- Carries one driven wheel of a 70 kg indoor robot and lets it move 9 mm up and down. 200 a year.
- Datum: x outward from the robot's centre, y fore and aft from the wheel axis, heights from the floor.
- Pivot: along y at x 45, height 77, in two flanged bushes, 16 mm outside and 15 long with 1.5 mm flanges. The supports' inner faces are 63.6 mm apart.
- Wheel axle: 15 mm with 12 mm flats, at height 90, held from x 131 to 161 under a cap with two M8 screws at x 145, y ±21.
- A spring presses down with 233 N at x 145. The tyre stands at x 192.
- The same part, turned half round, serves the other wheel. Both wheels must rise and drop together; the space between the pivots, 90 mm apart, is free for this.
- Tyre load: 188 N, up to 376 N when a side push unloads the other wheel.
- A 16 mm rubber buffer ends upward travel at x 115, y 21, height 94.

The arm is a lever, a clamp and half of a linkage, so I mill it from one aluminium block, 24 mm thick and 60 mm wide.

- **Link:** two 14 mm fingers reach 13 mm past the robot's centre and lie between the twin's. One takes a pressed 10 mm pin, the other has an open 10.1 mm slot for the twin's pin. One part thus fits both sides.
- **Link load:** (376 − 188) N × 147 / 45 = 614 N. The slot's jaws are 7 mm high and 14 wide: 614 × 6 / 114 mm³ = 32 MPa, far below yield.
- **Axle:** a groove 15.2 mm wide and 5 mm deep takes the lower flat. It starts at x 108 to let the motor's cable out.
- **Pivot:** one reamed 16 mm bore through the full width keeps both bushes in line.
- **Window:** a 36 mm square opening saves about 82 g and leaves two 12 mm ribs.
- **Cap screws:** the M8 threads run through the full 24 mm.

The part in OpenSCAD (millimetres):

```openscad
// Swing arm. Each arm's pin runs greased in the other's fork, so both wheels rise and drop together and the robot can't heel on its springs.

$fn = 96;
eps = 0.01;

WHEEL_D = 180;
AXLE_Z = WHEEL_D / 2;
AXLE_D = 15;
AXLE_FLATS = 12;
PIVOT_X = 45;
PIVOT_Z = 77;
BUSH_D = 16;
ARM_X = [32, 161];
ARM_W = 60;
ARM_Z = [65, 89];
GROOVE_X = 108;
CAP_SCREW = 21;
CAP_SCREW_D = 8;
// the fingers that link the two arms against roll
LINK_PIN_D = 10;
LINK_W = 14;
LINK_GAP = 1;
LINK_TIP = 13;
LINK_ROOT = 6;
LINK_PLAY = 0.1;
SPRING_X = 145;
PIN_PRESS = 0.02;  // dowel holes are reamed so much under size, or over it where the dowel slides in
LEAD_IN = 0.5;  // chamfer on ends that are fitted
REACH = 400;

GROOVE_W = AXLE_D + 0.2;
GROOVE_DEEP = ARM_Z[1] - AXLE_Z + AXLE_FLATS / 2;


module oblong(size, at, r) {
    translate(at) offset(r = r) square([size[0] - 2 * r, size[1] - 2 * r], center = true);
}


// A through hole with a lead-in at its mouth; z points out of the work.
module ream(d, depth) {
    r = d / 2;
    rotate_extrude()
        polygon([[0, eps], [r + LEAD_IN + eps, eps], [r, -LEAD_IN], [r, -depth - eps], [0, -depth - eps]]);
}


module arm_bores() {
    for (side = [1, -1])
        translate([SPRING_X, side * CAP_SCREW, ARM_Z[0] - eps])
            cylinder(d = CAP_SCREW_D, h = ARM_Z[1] - ARM_Z[0] + 2 * eps);
    translate([PIVOT_X, -ARM_W / 2, PIVOT_Z]) rotate([90, 0, 0]) ream(BUSH_D, ARM_W);
    translate([0, LINK_GAP + LINK_W, PIVOT_Z]) rotate([-90, 0, 0]) ream(LINK_PIN_D - PIN_PRESS, LINK_W);
}


// Two fingers reach past the robot's middle and lie between those of the other arm.
module arm_sketch() {
    offset(r = -LINK_ROOT) offset(delta = LINK_ROOT) {
        oblong([ARM_X[1] - ARM_X[0], ARM_W], [(ARM_X[0] + ARM_X[1]) / 2, 0], 3);
        for (y = [-ARM_W / 2, LINK_GAP])
            translate([-LINK_TIP, y]) square([LINK_TIP + ARM_X[0] + LINK_ROOT, LINK_W]);
    }
}


// In x and z: the outer finger's open slot for the other arm's pin, with a lead-in at its mouth.
module fork_sketch() {
    hull()
        for (x = [-LINK_TIP - 1, 1])
            translate([x, PIVOT_Z]) circle(d = LINK_PIN_D + LINK_PLAY);
    translate([-LINK_TIP - 6, PIVOT_Z]) circle(8.5);
}


module groove_sketch() {
    oblong([100, GROOVE_W], [GROOVE_X + 50, 0], 6);
}


difference() {
    translate([0, 0, ARM_Z[0]]) linear_extrude(ARM_Z[1] - ARM_Z[0]) arm_sketch();
    translate([0, 0, ARM_Z[1] - GROOVE_DEEP]) linear_extrude(GROOVE_DEEP + eps) groove_sketch();
    linear_extrude(REACH) oblong([36, 36], [80, 0], 6);
    rotate([90, 0, 0]) linear_extrude(ARM_W) fork_sketch();
    arm_bores();
}
```
